- Holds the end of a paralysed thumb to the cloth back of an exercise glove, so that the thumb follows when the back curls. A carer slides the thumb in; the patient can't push.
- Measured from the pocket's open mouth, the cloth back runs 46 mm to its round end. It is 31 mm wide, and its edge is overlocked to this part.
- Thumb: up to 22 mm wide and 15 mm thick.
- A smooth plate under the back stands 1.5 mm into the pocket from 28.5 to 40.5 mm, 16 mm wide. Others stand 0.8 mm in, nearer the mouth.
- The fingertip carries a 60 g share of a held cup.
- Sweat, skin contact and washing.
- Make 50,000 a year.

A flat piece sewn on would have to be stretched open by the thumb, and this thumb can't push. So the pocket gets its shape before sewing: 1.5 mm jersey-faced neoprene is stretched over a heated pad and set.

Inside it is 22 mm wide and 17.5 mm deep. The plate takes 1.5 mm of that depth and leaves 16 mm for a thumb of 15. Its front corners press slightly into the dome's soft wall. Below straight sides the section is a half-round, and the end is a dome, so no seam or fold lies on the fingertip.

A flat flange, 3 mm wide, runs along both sides and round the end. It matches the 31 mm back edge to edge, and the overlock takes both layers together. The mouth is cut square.

CAD program (FreeCAD, mm):

```python
"""Thumb pocket."""

import math

import FreeCAD as App
import Part
from FreeCAD import Vector

THIN = 1.5
THUMB_W = 31
POCKET_L = 46
POCKET_SIDE = 6.5
SEAM, HEM_R = 3, 0.3  # the pocket's flange, which the overlock takes in with the backing's edge


def quarter(start, end, middle):
    """A quarter of a circle round middle."""
    through = middle + (start + end - middle * 2) * math.sqrt(0.5)
    return Part.Arc(start, through, end).toShape()


def fingertip(width):
    """The end of a finger under its backing, and the seam round it."""
    radius, centre = width / 2 - SEAM, POCKET_L - width / 2
    inner = radius - THIN
    hem = radius + HEM_R
    rim = width / 2 - (THIN - HEM_R)

    def at(y, z):
        return Vector(centre, y, z)

    # half the wall's section, from the bottom up the outside and down the inside
    outline = [
        quarter(at(0, -POCKET_SIDE - radius), at(radius, -POCKET_SIDE), at(0, -POCKET_SIDE)),
        Part.makeLine(at(radius, -POCKET_SIDE), at(radius, -THIN - HEM_R)),
        quarter(at(radius, -THIN - HEM_R), at(hem, -THIN), at(hem, -THIN - HEM_R)),
        Part.makeLine(at(hem, -THIN), at(rim, -THIN)),
        quarter(at(rim, -THIN), at(width / 2, -HEM_R), at(rim, -HEM_R)),
        Part.makeLine(at(width / 2, -HEM_R), at(width / 2, 0)),
        Part.makeLine(at(width / 2, 0), at(hem, 0)),
        quarter(at(hem, 0), at(inner, -THIN - HEM_R), at(hem, -THIN - HEM_R)),
        Part.makeLine(at(inner, -THIN - HEM_R), at(inner, -POCKET_SIDE)),
        quarter(at(inner, -POCKET_SIDE), at(0, -POCKET_SIDE - inner), at(0, -POCKET_SIDE)),
        Part.makeLine(at(0, -POCKET_SIDE - inner), at(0, -POCKET_SIDE - radius)),
    ]
    section = Part.Face(Part.Wire(outline))

    tip = section.revolve(at(0, 0), Vector(0, 0, -1), 180)
    side = section.extrude(Vector(-centre, 0, 0))
    other_side = side.mirror(Vector(0, 0, 0), Vector(0, 1, 0))
    return side.fuse(other_side).fuse(tip).removeSplitter()


width = THUMB_W

result = fingertip(width)
Part.show(result)
```
